The engine's generator drive needs its driving pulley, 300 a year. The generator gives 2.5 kW at about 5,000 rpm and is driven through an XPZ belt, on a pulley of 90 mm datum diameter. The engine runs at 3,600 rpm.

Measure down from the engine's mounting face. The shaft's 32 mm shoulder ends there at 0; below it the shaft is 25.4 mm with a 6.35 mm key. A clutch hub, 44 mm across, follows at 22 mm, and the end bolt clamps the whole stack with about 25 kN. The clutch's own pulley, 130.6 mm across, begins at 23 mm and stands still while the clutch is off. The belt's middle lies at 15 mm. The first 5 mm pass through a 60 mm hole in a plate, and the next 3 mm through a 138 mm hole. Dust and damp.

The speeds settle the diameter: 90 mm x 5,000 / 3,600 = 125 mm on the datum. The rim is then 130.6 mm across and runs at about 25 m/s, which iron stands easily.

The pulley is also a spacer in a clamped stack. A 50 mm hub, 8 mm high, passes the plate's hole with 5 mm to spare and meets the shoulder. With the 14 mm rim below, that fills the 22 mm exactly. At the shoulder 25 kN gives about 125 MPa, well within iron in compression.

I turn it from continuous-cast bar, groove and bore in one chucking so that they run true together, then broach the keyway. The bore's mouths have 1 mm chamfers, to clear the root of the shoulder.

The part in build123d (millimetres):

```python
"""Engine pulley. It drives the generator whenever the engine runs. The top of its rim is z = 0, and its hub bears on the shaft's shoulder."""

import math
from build123d import *

ENGINE_SHAFT_D = 25.4
ENGINE_KEY = 6.35
PULLEY_D = 125
GROOVE_ANGLE = 38
OVER_DATUM = 2.8
PULLEY_HUB = (50, 8)
SPZ, SPA = (8.5, 9, 7, 8), (11, 11, 9, 10)  # ISO 4183 grooves: datum width, depth under the datum, distance to the pulley's face; the belt's height
BELTS = [(224, SPZ), (208, SPA), (193, SPA)]  # height over the ground, with the engine's mounting face at 239, and section: the generator's belt, then two that run on the clutch
PULLEY_TOP = BELTS[0][0] + SPZ[2]
PULLEY_W = 2 * SPZ[2]
UP, DOWN = (Align.CENTER, Align.CENTER, Align.MIN), (Align.CENTER, Align.CENTER, Align.MAX)
CUT = Mode.SUBTRACT


def tan(degrees):
    return math.tan(math.radians(degrees))


def outline(*corners):
    """A polygon; a third number rounds that corner."""
    with BuildSketch() as s:
        Polygon(*[c[:2] for c in corners], align=None)
        for x, y, r in (c for c in corners if len(c) == 3):
            fillet(s.vertices().sort_by_distance((x, y, 0))[0], r)
    return s.sketch


def half_section(*corners):
    """Radius and height, to be revolved about z."""
    return Plane.XZ * outline(*corners)


def groove_width(section, rise):
    """Of a belt's groove, that far over its datum."""
    return section[0] + 2 * rise * tan(GROOVE_ANGLE / 2)


def wedge(section, datum_d, z, low, high):
    """What lies between a groove's flanks, from low to high over its datum."""
    return half_section(*[(datum_d / 2 + rise, z + s * groove_width(section, rise) / 2) for rise, s in ((low, -1), (high, -1), (high, 1), (low, 1))])


def vee(datum_d, z, section):
    return wedge(section, datum_d, z, -section[1], OVER_DATUM)


ENGINE_KEYWAY_TO = ENGINE_SHAFT_D / 2 + 2.9

(z, section), (hub_d, hub_h) = BELTS[0], PULLEY_HUB
with BuildPart() as p:
    Cylinder(PULLEY_D / 2 + OVER_DATUM, PULLEY_W, align=DOWN)
    Cylinder(hub_d / 2, hub_h, align=UP)
    Hole(ENGINE_SHAFT_D / 2)
    bore, hub, rim = p.edges().filter_by(GeomType.CIRCLE).group_by(SortBy.RADIUS)
    chamfer(rim, 0.6)
    chamfer(bore + hub.sort_by(Axis.Z)[-1:], 1)
    revolve(vee(PULLEY_D, z - PULLEY_TOP, section), Axis.Z, mode=CUT)
    Box(ENGINE_KEYWAY_TO, ENGINE_KEY, 2 * PULLEY_W, align=(Align.MIN, Align.CENTER, Align.CENTER), mode=CUT)

result = p.part
```
